The tilting head of a desk robot turns on this fixed bracket. The origin is the centre of its seat on the lid, with x along the hinge and z up.

- Hinge axis: z 7.2. The head's two lugs are round, 5.4 mm across and 3.1 mm wide, with inner faces at x ±5.95. They swing above the seat with 4.5 mm of room.
- An M2 pivot screw passes along the axis.
- Two disc springs, 4.8 mm outside and 2.4 mm inside, fill 0.45 mm at the left lug. They must stay in line with the screw while it is fitted, and they press the bracket on the right lug with up to 47 N.
- Friction torque: up to 45 N·mm, set by hand.
- Lid: 2 mm tapping screws at x ±10, heads 1.7 mm high; two studs, 1.9 mm across and 2 mm high, at x ±3.2.
- Annual quantity: 3,000.

A knuckle on a low foot does this job as one ABS moulding. The foot is 24 × 4.6 mm and 2.3 mm thick; with a 1.7 mm screw head on it, about 0.5 mm remains under the swinging lugs. At 45 N·mm the screws pull 45 / 2.3 = 20 N together, or 10 N each.

The knuckle is 5.4 mm across, like the lugs. Its left end stops at x −5.5 to leave the springs their seam. A shallow cradle below that end, from x −5.75 to −5.5, stops the right-hand disc in line with the 2.2 mm bore. It misses the left-hand one by 0.03 mm: the discs sit bore to bore, so that one's 0.17 mm rim lies against the lug, from x −5.95 to −5.78. Before the screw goes in, a pointed 2 mm pin through the left lug must bring both discs into line; their squeeze, from 0.68 mm when free to 0.45 mm, then keeps them there. The right end stands 0.2 mm beyond the column, so only its round face rubs.

A pocket from below takes both studs and keeps the column from being a thick lump. The tool parts through the hinge axis; two pins meet in the bore, and a slide forms the pocket.

The part in build123d (millimetres):

```python
"""Bracket. Stands on z = 0, under the tilt axis."""

import math
from build123d import *

DRAFT = 0.7
PLAY = 0.1
LEAD_IN = 0.3
BASE_H = 32.3
TILT_Z = 39.5
TILT_SCREW = 2
BARREL_R = 2.7
KNUCKLE_W = 11.5
FORK_PLAY = 0.2
LUG_IN = KNUCKLE_W / 2 + FORK_PLAY
TILT_SEAM = 0.15
PIVOT_PLAY = 0.2
DISC_D = 4.8
DISC_SEAM = 0.45
BRACKET_W, BRACKET_T, BRACKET_FOOT, BRACKET_SCREW_X = 24, 4.6, 2.3, 10
BRACKET_POCKET, STUD_X = 2.2, 3.2
UP = (Align.CENTER, Align.CENTER, Align.MIN)


def block(x0, x1, y0, y1, z0, z1):
    return Solid.make_box(abs(x1 - x0), abs(y1 - y0), abs(z1 - z0), Plane((min(x0, x1), min(y0, y1), min(z0, z1))))


def rod(d, start, way, length):
    return Solid.make_cylinder(d / 2, length, Plane(start, z_dir=way))


def drafted(w, d, r, z0, z1, at=(0, 0), draft=DRAFT, blend=0):
    """A rounded block that has its size at z0 and narrows toward z1, where its edges may be blended."""
    with BuildPart() as part:
        with BuildSketch(Plane((*at, z0), x_dir=(1, 0, 0), z_dir=(0, 0, math.copysign(1, z1 - z0)))):
            RectangleRounded(w, d, r) if r else Rectangle(w, d)
        extrude(amount=abs(z1 - z0), taper=draft)
        if blend:
            fillet(edges().group_by(Axis.Z)[-1 if z1 > z0 else 0], blend)
    return part.part


def bore(d, start, way, depth):
    """A hole with a lead-in at its mouth."""
    mouth = Solid.make_cone(d / 2 + LEAD_IN, d / 2, LEAD_IN, Plane(start, z_dir=way))
    return mouth.fuse(rod(d, start, way, depth))


def bracket_pockets():
    """What the slide below forms: the notches in the foot's ends and rear edge, the pocket in the column and the screw holes."""
    return [*(block(side * (BRACKET_SCREW_X + 0.5), side * BRACKET_W / 2, -BRACKET_POCKET / 2, BRACKET_POCKET / 2, 0, 1.2) for side in (-1, 1)),
            *(block(side * 3, side * 4.6, BRACKET_T / 2 - 0.5, BRACKET_T / 2, 0, 0.4) for side in (-1, 1)),
            drafted(2 * STUD_X + BRACKET_POCKET, BRACKET_POCKET - 0.1, 0, 0, TILT_Z - BASE_H - BARREL_R - 0.2),
            *(rod(2.2, (x, 0, 0), (0, 0, 1), BRACKET_FOOT) for x in (-BRACKET_SCREW_X, BRACKET_SCREW_X))]


def knuckle(left, edge):
    """A barrel along x, with chamfered ends. Its right end stands out to rub on the lug."""
    with BuildPart() as part:
        add(rod(2 * BARREL_R, (left, 0, 0), (1, 0, 0), LUG_IN - left))
        chamfer(edges().filter_by(GeomType.CIRCLE), edge)
    return part.part


def tilt_bores():
    """From the left, the cradle that stops the right-hand disc spring in line with the bore, and half of that bore; from the right, its other half"""
    rise, left, d = TILT_Z - BASE_H, DISC_SEAM - LUG_IN, TILT_SCREW + PIVOT_PLAY
    with BuildPart() as from_left:
        add(rod(DISC_D + PLAY, (-LUG_IN, 0, rise), (1, 0, 0), DISC_SEAM))
        add(block(-LUG_IN, left, -BARREL_R, BARREL_R, rise - 1.8, rise + BARREL_R))
        add(bore(d, (left, 0, rise), (1, 0, 0), -left))
    return [from_left.part, bore(d, (LUG_IN, 0, rise), (-1, 0, 0), LUG_IN)]


rise = TILT_Z - BASE_H
with BuildPart() as part:
    Box(BRACKET_W, BRACKET_T, BRACKET_FOOT, align=UP)
    Box(KNUCKLE_W, BRACKET_T, rise, align=UP)
    with Locations((0, 0, rise)):
        add(knuckle(DISC_SEAM - LUG_IN, TILT_SEAM))
    add([*bracket_pockets(), *tilt_bores()], mode=Mode.SUBTRACT)
    for side in (-1, 1):  # the round ejector pad on each face
        add(rod(4.8, (0, side * BRACKET_T / 2, 3), (0, -side, 0), 0.25), mode=Mode.SUBTRACT)

result = part.part
```
